- Upright panel inside the left end of a three-drawer chest. It carries three drawer slides, props the top and holds a curved end shell in shape.
- Datum: y from mid-depth, front negative; z from the base board's top.
- Top board's underside: z = 710.
- Shell: two rebates ending at y = ±210.1 with R8 corners, cut to suit this panel's thickness.
- Slides: 4 x 13 screws through 1.2 mm steel, at z = 138, 391 and 584, y = −171, −43 and 53.
- Battens at z = 9 and 701: connector bolts (11 mm thread, 5 mm pilot) at y = ±112; 8 mm dowels, 10 mm proud, at ±80.
- Crossbars at z = 316 and 509: the same bolt at y = 159, dowel at 191.
- Worst load: a child on an open drawer puts 420 N down on a slide's front screw.
- Indoors; 3,000 a year.

The panel has to be flat, since three slides must run parallel on it, and stiff enough to hold a curve. Plywood does both and is routed from sheet in one setting.

It is 420 x 710 mm. The full height lets the top board rest on it, and the width leaves 0.1 mm at each rebate for glue. R8 corners match those in the shell.

The fittings set the thickness at 15 mm. The 13 mm slide screws bite 11.8 mm, in pilots 2.8 mm wide and 12.5 mm deep, which leaves 2.5 mm unbroken behind. At 420 N the front screw bears on the wood with 420 / (4 x 11.8) = 9 N/mm², which plywood stands. Bolt pilots are 12 mm deep. Dowel holes are 10.5 mm deep, so a 10 mm dowel end never bottoms before the joint closes.

The part in CadQuery (millimetres):

```python
"""Left wall."""

import cadquery as cq

BOARD = 18  # base, deck, crossbars and battens
SEAM = 376  # centre to the shells' edges and to the faces of the inner walls
GAP = 3
FOOT_H, BOTTOM_RAIL_H, DEEP_FRONT_H, FRONT_H = 155, 86, 250, 190
BOLT_PILOT = 5
PILOT_DEPTH = 12
DOWEL_D = 8
DOWEL_IN_FACE = 10
BAR_CAM, BAR_DOWEL = -16, 16
BATTEN_CAMS, BATTEN_DOWELS = (-112, 112), (-80, 80)
FRONT_HEIGHTS = (DEEP_FRONT_H, FRONT_H, FRONT_H)
FRONT_Z = [FOOT_H + BOTTOM_RAIL_H + GAP + sum(h + GAP for h in FRONT_HEIGHTS[:i]) for i in range(3)]
TOP_RAIL_Z = FRONT_Z[2] + FRONT_H + GAP
SIDE_LIFT = 12
PLAY = 0.5
DECK_Z = TOP_RAIL_Z + BOARD  # upper face of the deck, which is the chest's top board
DECK_LEVEL, BASE_LEVEL = DECK_Z - BOARD / 2, FOOT_H + BOARD / 2
WALL_T, WALL_HALF, WALL_R, WALL_Z = 15, 210, 8, FOOT_H + BOARD
WALL_H = TOP_RAIL_Z - WALL_Z
BAR_Y = 175
BAR_DROP = 5
BATTEN_LEVELS = BASE_LEVEL + BOARD, DECK_LEVEL - BOARD
BAR_Z = [z + h - BAR_DROP for z, h in zip(FRONT_Z[:2], FRONT_HEIGHTS)]
CABINET_SLOTS = (37, 165, 261)  # level, to set a front flush
SLIDE_Y, SLIDE_Z = -208, 55  # front end, and height over a side's lower edge
SCREW_PILOT = 2.8
CABINET_SCREW_L = 13

side = -1

cams = [(y, z - WALL_Z) for z in BATTEN_LEVELS for y in BATTEN_CAMS]
cams += [(BAR_Y + BAR_CAM, z - WALL_Z) for z in BAR_Z]
dowels = [(y, z - WALL_Z) for z in BATTEN_LEVELS for y in BATTEN_DOWELS]
dowels += [(BAR_Y + BAR_DOWEL, z - WALL_Z) for z in BAR_Z]
screws = [(SLIDE_Y + x, z + SIDE_LIFT - WALL_Z + SLIDE_Z) for z in FRONT_Z for x in CABINET_SLOTS]

wall = (
    cq.Workplane("YZ", origin=(side * SEAM, 0, 0))
    .moveTo(0, WALL_H / 2)
    .rect(2 * WALL_HALF, WALL_H)
    .extrude(side * WALL_T)
    .edges("|X")
    .fillet(WALL_R)
    .pushPoints(cams)
    .hole(BOLT_PILOT, PILOT_DEPTH)
    .pushPoints(dowels)
    .hole(DOWEL_D, DOWEL_IN_FACE + 0.5)
    .pushPoints(screws)
    .hole(SCREW_PILOT, CABINET_SCREW_L - PLAY)
)

result = wall
```
